The right half of the housing over an exerciser's rear drive keeps fingers out and forms half of the lifting handle, which sees 200 N. Places are in mm, forward of the crank axis and above the floor. The left half meets it on the mid-plane, with screw seats at (-195, 482), (70, 560) and (300, 350). Frame rails, 45 out from there, have holes at (-128, 64) and (247, 60). A 22 mm handle tube on the mid-plane has holes at (-290, 322) and (-287, 135). Away from the crank axis, parts inside reach up to 74 out. A 116 mm hub turns at (0, 372); its crank sweeps a 264 radius, 95 out. Pedals pass 96 out and need finger room. The frame folds up 90 degrees about (388, 163), past a fixed 50 mm wide beam that starts 359 forward and lies 48 to 148 up. A 5 mm stay on the mid-plane runs from the beam's end at (339, 62) over a frame pin at (265, 62), and its 28 mm button at (74, 32) is reached from below. The rear stabilizer, a 110 by 50 mm tube, crosses at (-269, 48); its bracket reaches 78 out, lies from -278 to -210 and stands up to 77. 20,000 a year, indoors.

At 20,000 a year a mould pays for this large skin with its screw seats. I use HIPS with an even 3 mm wall, drafted from the mid-plane.

A drum 522 mm across backs almost the whole sweep of the crank. Near the hub its face stands 93 mm out, 2 mm behind the crank. The 126 mm opening leaves 5 mm round the hub. Lower down, the side leans in by 4.5 degrees and leaves about 25 mm beside the pedal.

The handle is half of a 38 mm round grip with four finger ridges. It only clothes the steel tube, which takes the lift through the frame.

Seven screws hold the shield: two to the rails, two to the handle tube and three to the other half. Their heads sink into wells, and the bosses reach in to whatever they bear on. The underside is cut away for the beam, so that the frame can fold past it.

The part in CadQuery (millimetres):

```python
"""Right shield."""

from math import copysign, cos, radians, tan
import cadquery as cq

Z = cq.Vector(0, 0, 1)
CRANK = (0, 372, 0)
SHIELD_WALL = 3
CLEAR, WELL, SEAT = 4.8, 9.6, 3  # for 4.2 tapping screws
BEAM = (50, 100, 2)
REAR = (-269, 48)
REAR_TUBE = (110, 50, 2, 25)
RAIL = (25, 50, 2)
RAIL_IN = 20
RAIL_OUT = RAIL_IN + RAIL[0]
REAR_BRACKET = 4
BRACKET_TOP = 64
BRACKET_CORNER = (REAR[0] + REAR_TUBE[0] / 2, REAR[1] + REAR_TUBE[1] / 2)
RAIL_START = BRACKET_CORNER[0] + REAR_BRACKET
HANDLE, HANDLE_R, HANDLE_BEND = [cq.Vector(-226, 440), cq.Vector(-343, 225), cq.Vector(-252, 78)], 19, 150
HANDLE_CORE = (22, 1.5)
HANDLE_SCREWS = [(HANDLE[1] + (HANDLE[k] - HANDLE[1]).normalized() * run).toTuple()[:2] for k, run in ((0, 110), (2, 106))]
HUB_R = 58
HUB_FACE = 98
DRUM = [(261, -10), (258, 57), (241, 62.5), (239.5, 64.5), (127, 79), (114, 93, 6), (-10, 93), (-10, -10)]
HOOD, HOOD_HALF = [(-158, 70, 20), (330, 70, 20), (420, 236, 20), (290, 440, 600), (160, 560, 20), (-180, 300, 20)], 55
DECK, DECK_HALF = [(-304, 60, 22), (340, 60, 60), (455, 205, 60), (378, 300, 42), (245, 128, 170), (-100, 126, 900), (-304, 114, 22)], 65
SKIRT = [(-316, 22, 27), (355, 22, 110), (475, 175, 50), (400, 255, 32), (290, 82, 100), (-316, 104, 27)]
SKIRT_HALF, SKIRT_LEAN = 87, 4.5  # its side leans in, and leaves 25 mm of finger room beside the pedal
SKIRT_SCREWS, SEAM_SCREWS = [(-128, 64), (247, 60)], [(-195, 482), (70, 560), (300, 350)]


def bends(corners):
    """Each corner with the directions into and out of it, and its radius."""
    points = [cq.Vector(c[0], c[1]) for c in corners]
    for i, c in enumerate(corners):
        p = points[i]
        into = (p - points[i - 1]).normalized()
        out = (points[(i + 1) % len(points)] - p).normalized()
        yield p, into, out, c[2] if len(c) > 2 else 0


def inwards(corners, inset):
    """The counterclockwise corners moved in by the inset, with their radii to suit."""
    moved = []
    for p, into, out, r in bends(corners):
        at = p + (Z.cross(into) + Z.cross(out)) * (inset / (1 + into.dot(out)))
        if r:
            r -= copysign(inset, inset * into.cross(out).z)
        moved.append((at.x, at.y, r))
    return moved


def outline(corners, plane="XY"):
    """A closed wire through the corners, rounded where they have a radius."""
    wire = cq.Workplane(plane)
    for i, (p, into, out, r) in enumerate(bends(corners)):
        half = into.getAngle(out) / 2
        start = p - into * (r * tan(half))
        wire = wire.lineTo(start.x, start.y) if i else wire.moveTo(start.x, start.y)
        if r:
            middle = p + (out - into).normalized() * (r / cos(half) - r)
            end = p + out * (r * tan(half))
            wire = wire.threePointArc((middle.x, middle.y), (end.x, end.y))
    return wire.close()


def turned(profile, inset=0):
    """The profile (r, z) revolved about z."""
    corners = [(max(x, 0), y, r) for x, y, r in inwards(profile, inset)]
    return outline(corners, "XZ").revolve(360, (0, 0, 0), (0, 1, 0))


def pad(corners, inset, height, slope=1.5, edge=0, lean=0):
    """The outline raised with draft, its top edge rounded; the top may fall along y."""
    foot = outline(inwards(corners, inset)).val()
    top = outline(inwards(corners, inset + height * tan(radians(slope)))).val()
    part = cq.Workplane(obj=cq.Solid.makeLoft([foot, top.translate(Z * height)], True))
    if lean:
        above = cq.Workplane("XY").box(2000, 2000, 200, centered=(True, True, False))
        part = part.cut(above.rotate((0, 0, 0), (1, 0, 0), -lean).translate((0, 0, height)))
    if edge:
        part = part.faces(">Z").edges().fillet(edge)
    return part


def peg(at, d, tip, root, slope=1):
    """A drafted round boss or core pin along z: d across at its tip, wider at its root."""
    wide = d / 2 + (root - tip) * tan(radians(slope))
    return cq.Workplane(obj=cq.Solid.makeCone(d / 2, wide, root - tip, cq.Vector(at[0], at[1], tip), Z))


def drill(part, at, d, depth):
    return part.cut(cq.Workplane("XY", origin=at).circle(d / 2).extrude(depth))


def handle(inset=0):
    """The bent handle with its finger ridges."""
    start, knee, end = HANDLE
    into, out = (knee - start).normalized(), (end - knee).normalized()
    run = HANDLE_BEND * tan(into.getAngle(out) / 2)
    a, b = knee - into * run, knee + out * run
    path = (
        cq.Workplane("XY")
        .moveTo(start.x, start.y)
        .lineTo(a.x, a.y)
        .tangentArcPoint((b.x, b.y), relative=False)
        .lineTo(end.x, end.y)
        .wire()
        .val()
    )
    part = cq.Workplane(cq.Plane(origin=start, xDir=Z, normal=into)).circle(HANDLE_R - inset).sweep(path)
    ridge = cq.Workplane("XY").sphere(11.5 - inset).rotate((0, 0, 0), (0, 1, 0), 90)
    for run in range(48, 100, 16):
        part = part.union(ridge.translate(end - out * run + Z.cross(out) * 10))  # finger ridges
    return part


def shield_body(inset=0):
    """Drum, flywheel hood, deck, skirt and handle of the right shield; x is forward, y up."""
    room = cq.Workplane("XY", origin=(0, 300, 0)).box(1400, 1400, 200, centered=(True, True, False))
    return (
        turned(DRUM, inset)
        .translate(CRANK)
        .union(pad(HOOD, inset, HOOD_HALF - inset, 2, 14 - inset))
        .union(pad(DECK, inset, DECK_HALF - inset, 2, 16 - inset))
        .union(pad(SKIRT, inset, SKIRT_HALF - inset, 2, 20 - inset, SKIRT_LEAN))
        .union(handle(inset))
        .intersect(room)
    )


def shield_gaps():
    """Room for the stabilizer, the stay, and the beam as the frame folds."""
    tail = [(-340, 0), (RAIL_START + 2, 0), (RAIL_START + 2, 79, 10), (BRACKET_CORNER[0] - BRACKET_TOP - 4, 79, 3), (-290, 74.5, 3), (-340, 74.5)]
    beam = [(30, 0), (480, 0), (480, 300), (399, 300), (399, 152), (330, 152), (330, 40), (30, 40)]
    return [pad(tail, -1.6, SKIRT_HALF + 1, 1), pad(beam, -1.5, BEAM[0] / 2 + 3, 3)]


def shield_seats():
    """Each screw's place, and the height at which its boss bears."""
    return [*((p, RAIL_OUT) for p in SKIRT_SCREWS), *((p, HANDLE_CORE[0] / 2) for p in HANDLE_SCREWS), *((p, 0) for p in SEAM_SCREWS)]


def sink_screws(part, seats, top, within):
    """Bosses with wells from outside, for pan head screws."""
    for p, z in seats:
        part = part.union(peg(p, WELL + 4, z, top).intersect(within))
    for p, z in seats:
        part = part.cut(peg(p, WELL, z + SEAT, top))
        part = drill(part, (*p, z), CLEAR, SEAT)
    return part


def shield_shell():
    part = shield_body().cut(shield_body(SHIELD_WALL))
    for gap in shield_gaps():
        part = part.cut(gap)
    return drill(part, CRANK, 2 * HUB_R + 10, HUB_FACE)


result = sink_screws(shield_shell(), shield_seats(), HUB_FACE, shield_body(1))
```
